A robot stand's cabinet, 300 mm deep, rests on one foot under each end, which carries its 3 mm steel floor. Two M12 floor anchors per foot lie 400 mm apart, centred on the cabinet's depth, so each stands 50 mm outside the front or back face. The robot's column sticks out 5 mm below the cabinet floor and must not touch the ground. When the arm brakes hard, one front end may press on the ground with up to 1630 N at its tip, and an anchor may pull with 350 N. The stand is used indoors; 1600 feet are needed a year.

The foot has to spread the load, take two anchors and lift the column clear. A flat bar-shaped plate does all three, laser cut from S235 like the sheet it is welded to, with no folding or machining.

It is 460 mm long, which leaves 30 mm of steel beyond each anchor's centre. At 10 mm thick it keeps the column 5 mm off the ground. The tip stands 80 mm outside the cabinet, so the worst load bends the 80 × 10 mm section with 1630 × 80 / 1333 = 98 MPa, well under the 235 MPa yield. The 14 mm holes give M12 anchors 2 mm of play for holes drilled in concrete. The corners are rounded to 10 mm because they stick out where people walk.

The part in FreeCAD (millimetres):

```python
"""Skid."""

import FreeCAD as App
import Part
from FreeCAD import Vector

SKID_W, SKID_L, SKID_T, ANCHOR_D, ANCHOR_PITCH = 80, 460, 10, 14, 400
width = SKID_W
length = SKID_L
thick = SKID_T
corner = 10
holes = [(0, side * ANCHOR_PITCH / 2, ANCHOR_D) for side in (-1, 1)]

sheet = Part.makeBox(width, length, thick, Vector(-width / 2, -length / 2, 0))
if corner:
    upright = [
        e for e in sheet.Edges
        if e.BoundBox.ZLength > thick / 2
    ]
    sheet = sheet.makeFillet(corner, upright)

for x, y, d in holes:
    sheet = sheet.cut(Part.makeCylinder(d / 2, thick, Vector(x, y, 0)))

result = sheet
Part.show(result)
```
